Output of a micro servo: it takes the last gear's torque to the customer's horn and turns the angle sensor. 10,000 a year.

From the underside of its wheel, z up:

- Driving pinion: 11 teeth, module 0.3, 20 degrees, shift +0.4, 6.6 mm away, z 1.15 to 3.55. Above it turns a 7.64 mm wheel, lowered in past this part. Below it, on the same axis, a 2.74 mm pinion turns at another speed, up to z 1.05.
- Nearest case wall: 5.25 mm from the axis.
- Lower bearing 4 x 7 x 2 mm, z 0 to 2, on a fixed post inside the part.
- Upper bearing 5 x 8 x 2 mm, z 5.3 to 7.3, fixed in the cover, which is fitted from above. Over the bearing, the cover's boss has a 5.2 mm hole, z 7.4 to 7.7.
- Sensor key: grips a 2.9 mm square socket, z 2.3 to 3.8; the sensor's shaft ends at z 3.9.
- Horn: 25-tooth, 4.9 mm spline above z 7.7; M2.5 screw.
- Stall 0.363 N·m, with 36 N sideways at z 11.2.

Teeth, spline and a square socket in one small part suit metal injection moulding. The 16MnCr5 is then tapped, case-hardened, ground and nickel plated.

At 6.6 mm centres the wheel has 33 teeth, shifted -0.4 to match the pinion. It is 10.26 mm across and clears the wall by 0.12 mm, and the 2.74 mm pinion by 0.1 mm. The lower bearing is pressed into a ground 6.99 mm recess, with 0.96 mm of steel left under the tooth roots.

The journal is 4.99 mm, just over the spline's 4.9 mm, so the upper bearing slips on over the spline. A 5.4 mm shoulder stops 0.1 mm below that bearing, for end play, and lets the 7.64 mm wheel pass.

The horn's hole is drilled 5.8 mm deep at full width and leaves 1.3 mm above the socket, or 0.7 mm under the drill's point. At stall the hollow spline sees about 32 MPa in shear, so the horn's fit sets its size, not strength.

The model, in FreeCAD:

```python
"""Output gear. Wheel, journal and spline in one. Origin: the underside of the wheel.

Constants that end in _Z are heights above the case's base, 20.3 mm below that origin.
"""

import math
import FreeCAD as App
import Part
from FreeCAD import Vector

BOSS_Z = 28
LEAD_IN = 0.3
SMALL_BREAK = 0.1


class Gear:
    """Involute teeth; shift, addendum, thinning and the generating rack's tip radius are in modules."""

    def __init__(self, module, teeth, shift, addendum=1, thinning=0.06, root_fillet=0.38, pressure_angle=20):
        self.module = module
        self.teeth = teeth
        self.shift = shift
        self.addendum = addendum
        self.thinning = thinning
        self.root_fillet = root_fillet
        self.pressure_angle = pressure_angle

    @property
    def pitch_r(self):
        return self.module * self.teeth / 2

    @property
    def tip_r(self):
        return self.pitch_r + self.module * (self.addendum + self.shift)

    @property
    def root_r(self):
        return self.pitch_r - self.module * (1.25 - self.shift)


SHIFT = 0.4
OUTPUT_WHEEL = Gear(0.3, 33, -SHIFT, thinning=0.025)
SPLINE = Gear(0.18, 25, 0.1, thinning=0, root_fillet=0, pressure_angle=30)  # 25T micro servo spline, 4.9 across
LOWER_BEARING = (4, 7, 2)
UPPER_BEARING_Z, OUTPUT_END_PLAY = 25.6, 0.1  # the case screws never clamp the bearings
RECESS_D = 6.99
JOURNAL_D = 4.99
OUTPUT_Z, OUTPUT_WHEEL_W = 20.3, 3.35
SHOULDER_D = 5.4  # the third wheel passes it on its way down
RELIEF_H = 0.1
LOWER_RELIEF_D = 5.6
SPLINE_TOP_Z, SPLINE_END_D, SPLINE_END_R = 31.5, 3.55, 0.7  # the flat on its end, and the round outside that
HORN_SCREW_D, HORN_SCREW_PITCH, HORN_CSK_D = 2.5, 0.45, 2.9
HORN_TAP_DEPTH, HORN_DRILL_DEPTH = 4.5, 5.8
SOCKET_W, SOCKET_R, SOCKET_DEPTH = 2.9, 0.5, 2
SOCKET_Z = OUTPUT_Z + LOWER_BEARING[2] + RELIEF_H
SHOULDER_Z = UPPER_BEARING_Z - OUTPUT_END_PLAY
JOURNAL_TOP_Z = BOSS_Z - OUTPUT_END_PLAY  # the plain journal fills the boss's hole, and grease seals the gap


def tooth_side(gear):
    """Root fillet and flank as a rack with rounded tips generates them: (radius, degrees from the tooth's middle) from the root up."""
    angle, r, tip_round = math.radians(gear.pressure_angle), gear.pitch_r, gear.root_fillet * gear.module
    half = gear.module * (math.pi / 2 + 2 * gear.shift * math.tan(angle) - gear.thinning) / 2

    def cut_by(along, height, normal):
        """A point of the rack cuts when its normal passes through the pitch point."""
        lead = height / math.tan(normal)
        return math.hypot(r + height, lead), math.degrees((along - lead) / r + math.atan2(lead, r + height))

    centre_height = gear.root_r - r + tip_round
    centre_along = half - centre_height * math.tan(angle) + tip_round / math.cos(angle)
    normals = [math.pi / 2 - share * (math.pi / 2 - angle) for share in (0, 0.75)]
    root = [cut_by(centre_along - tip_round * math.cos(n), centre_height - tip_round * math.sin(n), n) for n in normals]
    low = centre_height - tip_round * math.sin(angle)
    high = (math.sqrt(gear.tip_r**2 - (r * math.cos(angle)) ** 2) - r * math.sin(angle)) * math.sin(angle)
    heights = [low + (high - low) * (k / 4) ** 0.75 for k in range(5)]
    flank = [cut_by(half - height * math.tan(angle), height, angle) for height in heights]
    return root + flank if tip_round else flank


def gear_outline(gear):
    """Involute teeth, the first one on +x. As in the mould's wire-cut cavity, arcs join the points."""
    points = tooth_side(gear)
    step, foot, tip = 360 / gear.teeth, points[0], points[-1]
    polar = lambda r, a: Vector(r * math.cos(math.radians(a)), r * math.sin(math.radians(a)), 0)
    # One tooth and the gap after it; every second point is the middle of an arc
    tooth = [(r, -a) for r, a in points] + [(tip[0], 0)] + points[::-1] + [(foot[0], step / 2)]
    outline = [polar(r, k * step + a) for k in range(gear.teeth) for r, a in tooth]
    outline.append(outline[0])
    arcs = [Part.Arc(*outline[k:k + 3]).toShape() for k in range(0, len(outline) - 1, 2)]
    return Part.Face(Part.Wire(arcs))


z = lambda height: height - OUTPUT_Z
recess_l, spline_z, top = LOWER_BEARING[2], z(JOURNAL_TOP_Z), z(SPLINE_TOP_Z)

spline = gear_outline(SPLINE).extrude(Vector(0, 0, top - spline_z))
spline.translate(Vector(0, 0, spline_z))
# The spline's rounded end
rounded = Part.makeCylinder(SPLINE_END_D / 2 + SPLINE_END_R, top - spline_z, Vector(0, 0, spline_z))
rounded = rounded.makeFillet(SPLINE_END_R, [e for e in rounded.Edges if abs(e.CenterOfMass.z - top) < 1e-3])
spline = spline.common(rounded)

journal_break = Part.makeCone(JOURNAL_D / 2, (JOURNAL_D / 2 + SPLINE.tip_r) / 2, SMALL_BREAK,
                              Vector(0, 0, spline_z - SMALL_BREAK))
journal = Part.makeCylinder(JOURNAL_D / 2, spline_z - SMALL_BREAK)
shoulder = Part.makeCylinder(SHOULDER_D / 2, z(SHOULDER_Z))
wheel = gear_outline(OUTPUT_WHEEL).extrude(Vector(0, 0, OUTPUT_WHEEL_W))
gear = wheel.fuse(shoulder).fuse(journal).fuse(journal_break).fuse(spline).removeSplitter()

# Recess for the lower bearing, and the socket for the sensor key
gear = gear.cut(Part.makeCone(RECESS_D / 2 + LEAD_IN, RECESS_D / 2, LEAD_IN))
gear = gear.cut(Part.makeCylinder(RECESS_D / 2, recess_l))
gear = gear.cut(Part.makeCylinder(LOWER_RELIEF_D / 2, recess_l + RELIEF_H))
socket = Part.makeBox(SOCKET_W, SOCKET_W, SOCKET_DEPTH, Vector(-SOCKET_W / 2, -SOCKET_W / 2, z(SOCKET_Z)))
socket = socket.makeFillet(SOCKET_R, [e for e in socket.Edges if e.BoundBox.ZLength > SOCKET_DEPTH / 2])
gear = gear.cut(socket).removeSplitter()
socket_rim = [e for e in gear.Edges if abs(e.CenterOfMass.z - z(SOCKET_Z)) < 1e-3 and e.Length < SOCKET_W]
gear = gear.makeChamfer(LEAD_IN, socket_rim)

# Tapped hole for the horn screw
end, down = Vector(0, 0, top), Vector(0, 0, -1)
gear = gear.cut(Part.makeCylinder(HORN_SCREW_D / 2, HORN_TAP_DEPTH, end, down))
gear = gear.cut(Part.makeCone(HORN_CSK_D / 2, HORN_SCREW_D / 2, (HORN_CSK_D - HORN_SCREW_D) / 2, end, down))
gear = gear.cut(Part.makeCylinder((HORN_SCREW_D - HORN_SCREW_PITCH) / 2, HORN_DRILL_DEPTH, end, down))

result = gear.removeSplitter()
Part.show(result)
```
